Over a tray with floor, left wall and front, this cover closes the top, right side and rear of a power supply 68 wide, 187 deep and 38.8 high; 200,000 are made a year. In mm from the front lower left corner (x right, y back, z up), it meets floor tongues 11 long at y 22.5, 96 and 171.5, tapped M3 holes at right (y,z 12.4,32.6; 182.2,11; 182.2,28.8) and on top (x,y 4.4,70), a fan reaching x 41.6, y 28.8, z 40.2, and a board leaving rearwards at x 4.5 to 63.5, z 4 to 5.6. Three upright pieces of sheet enter the top: a peg of the tray's left wall at x 0 to 0.8, y 149 to 159, up to z 39.4; a peg of the handle's bracket at x 42.4 to 43.2, y 5 to 11, and a hook of the front plate at x 53.2 to 54, y 4.5 to 8.5, both up to z 38.8. A latch leaf is riveted inside the right wall at y 53 and 63.3, z 29.4, its catch passes out at y 6.5 to 13.5, z 36.4 to 37.4, 3.3 l/s of air enters at the rear, and a 50 x 124 label on top must survive sliding in the bay.

The cover is 0.8 mm galvanised steel from a progressive die, with two bends at the top's right and rear edges.

The rear wall has 55 square vents of 4.3 mm, about 1,000 mm² open, so 3.3 l/s enters at 3.3 m/s. Below them the wall is cut out to z 7.5, and the cover can come straight down over the projecting board.

The top is cut back round the fan, which stands higher than the sheet. Notches in the right wall's lower edge drop over the floor tongues.

The screw seats have 120° countersinks. From a 3.4 mm hole to a 5.4 mm head that takes 0.58 mm of depth; a 90° cone would need 1 mm, more than the sheet has.

The label lies in a pan 0.3 mm deep, below the surface that rubs on the bay. A slot open at the top bend lets the catch through with 0.5 mm of play at each end.

The part in CadQuery (millimetres):

```python
"""Cover."""

import math

import cadquery as cq

W = 68
L = 187
H = 38.8
T, R = 0.8, 0.8  # sheet, inside bend radius
B = T + R  # a bend ends this far from the outside faces
RELIEF, SEAM = 1, 0.2
TONGUES, TONGUE_L = (22.5, 96, 171.5), 11  # the floor's tongues, in notches of the cover's wall
PEG_Y = 154
PEG_L = 10
SIDE_SCREW = (12.4, 32.6)  # y, z
REAR_SCREWS = [(182.2, 11), (182.2, 28.8)]
TOP_SCREW = (4.4, 70)
HOOK_Y, HOOK_L = 6.5, 4  # the front plate hooks into the cover
VENT, VENT_PITCH, VENTS, VENT_Z, GRILLE_Z = 4.3, 5.5, (11, 5), 22, 7.5
CSK_D = 5.4
CSK_HOLE = 3.4
CSK_CONE = 120
LABEL_AT = (W / 2, 117)
LABEL_W = 50
LABEL_L = 124
PAN, PAN_DEEP = (LABEL_W + 0.6, LABEL_L + 0.6, 1.3), 0.3  # the label lies in a shallow pan, so the bay can't scrape it off
FAN_X = 21.6
FAN_S = 40
FAN_L = 28
FAN_BAY = (FAN_X + FAN_S / 2 + SEAM, T + FAN_L + 0.5)  # floor and cover are cut away to this x and y
HANDLE_W = 2 * FAN_X
BRACKET_PEGS = (5, 11)
BRACKET_PLAY = 0.1
WINDOW_X = 54
WEB_TOP = 37.4
LEAF_RIVETS, RIVET_D, RIVET_HEAD = [(53, 29.4), (63.3, 29.4)], 3, 4.2
CATCH_Y = 6.5
CATCH_L = 7
CATCH_PLAY = 0.5
LEAF_T = 1
EDGE_X = (4.5, 63.5)
X, Y, Z = cq.Vector(1, 0, 0), cq.Vector(0, 1, 0), cq.Vector(0, 0, 1)


def outline(*corners):
    """A face from corners (x, y) or (x, y, radius)."""
    points = [c[:2] for c in corners]
    face = cq.Sketch().polygon(points + points[:1])
    for x, y, radius in (c for c in corners if len(c) == 3):
        face = face.reset().vertices(cq.selectors.NearestToPointSelector((x, y, 0))).fillet(radius)
    return face.reset()


def span(x0, x1, y0, y1, z0=H - T, z1=H):
    """A block between its sides, by default as high as the top sheet."""
    return cq.Workplane("XY").box(x1 - x0, y1 - y0, z1 - z0, centered=False).translate((x0, y0, z0))


def bend(start, a, b, length, t=T, r=R):
    """A square bend: its axis runs from start along a x b, its metal from direction a round to b."""
    outer, k = r + t, math.sqrt(0.5)
    return (
        cq.Workplane(cq.Plane(start, a, a.cross(b)))
        .moveTo(r, 0)
        .lineTo(outer, 0)
        .threePointArc((outer * k, outer * k), (0, outer))
        .lineTo(0, r)
        .threePointArc((r * k, r * k), (r, 0))
        .close()
        .extrude(length)
    )


def pan(z):
    """The label's pan, from its floor at z up to its wider rim."""
    face = cq.Sketch().rect(PAN[0], PAN[1]).vertices().fillet(PAN[2]).reset()
    return cq.Workplane("XY", origin=(*LABEL_AT, z)).placeSketch(face).extrude(PAN_DEEP, taper=-45)


slot, notch = (CATCH_Y - CATCH_PLAY, CATCH_Y + CATCH_L + CATCH_PLAY), TONGUE_L / 2 + SEAM
grille = (0, W - B - RELIEF)

# top
top = (
    cq.Workplane("XY", origin=(0, 0, H - T))
    .placeSketch(
        outline((0, FAN_BAY[1], 0.5), (*FAN_BAY, 1), (FAN_BAY[0], T + SEAM, 0.5), (WINDOW_X - 1, T + SEAM), (WINDOW_X, 0), (W - B, 0),
                (W - B, L - B - T), (grille[1], L - B - T), (grille[1], L - B), (0, L - B))
    )
    .extrude(T)
    .cut(span(-1, T + SEAM, PEG_Y - PEG_L / 2 - SEAM, PEG_Y + PEG_L / 2 + SEAM))
    .cut(span(WINDOW_X - T - SEAM, WINDOW_X + SEAM, HOOK_Y - HOOK_L / 2, HOOK_Y + HOOK_L / 2 + 0.3))
    # in the fan bay's edge, for a peg of the handle bracket
    .cut(span(FAN_BAY[0] - 1, HANDLE_W + BRACKET_PLAY, BRACKET_PEGS[0] - BRACKET_PLAY, BRACKET_PEGS[1] + BRACKET_PLAY))
    .union(pan(H - T - PAN_DEEP))
    .cut(pan(H - PAN_DEEP))
)

# right wall
tongue_notches = (
    cq.Workplane("YZ", origin=(W - T, 0, 0))
    .pushPoints([(y, 0) for y in TONGUES])
    .rect(2 * notch, 2 * T)
    .extrude(T)
)
wall = (
    cq.Workplane("YZ", origin=(W - T, 0, 0))
    .placeSketch(
        outline((0, 0, 0.5), (L, 0, 0.5), (L, H - B - T, 0.5), (L - B - T, H - B - T), (L - B - T, H - B), (0, H - B))
    )
    .extrude(T)
    .cut(tongue_notches)
)

# rear grille, backed by the tray's ends and open below for the card edge
vents = cq.Sketch().rarray(VENT_PITCH, VENT_PITCH, *VENTS).rect(VENT, VENT).reset().vertices().fillet(0.6).reset()
rear = (
    cq.Workplane("XZ", origin=(0, L, 0))
    .placeSketch(
        outline((grille[0], H - B), (grille[0], 0, 0.5), (EDGE_X[0] - 1, 0, 0.5), (EDGE_X[0] - 1, GRILLE_Z, 1), (EDGE_X[1] + 1, GRILLE_Z, 1),
                (EDGE_X[1] + 1, 0, 0.5), (W - T - SEAM, 0, 0.5), (W - T - SEAM, H - B - T, 0.5), (grille[1], H - B - T), (grille[1], H - B))
    )
    .extrude(T)
    .cut(cq.Workplane("XZ", origin=(W / 2, L, VENT_Z)).placeSketch(vents).extrude(T))
)

cover = (
    top.union(bend((W - B, 0, H - B), Z, X, L - B - T))
    .union(wall)
    .union(bend((grille[0], L - B, H - B), Y, Z, grille[1] - grille[0]))
    .union(rear)
    .cut(span(W - B - 0.4, W + 1, *slot, WEB_TOP - LEAF_T - CATCH_PLAY, H + 1))
)

# screws and rivets
side = cq.Workplane("YZ", origin=(W, 0, 0))
cover = (
    cover.copyWorkplane(side)
    .pushPoints([SIDE_SCREW, *REAR_SCREWS])
    .cskHole(CSK_HOLE, CSK_D, CSK_CONE, T)
    .copyWorkplane(side)
    .pushPoints(LEAF_RIVETS)
    .cskHole(RIVET_D + 0.1, RIVET_HEAD, 90, T)
    .copyWorkplane(cq.Workplane("XY", origin=(0, 0, H)))
    .pushPoints([TOP_SCREW])
    .cskHole(CSK_HOLE, CSK_D, CSK_CONE, T)
)

result = cover
```
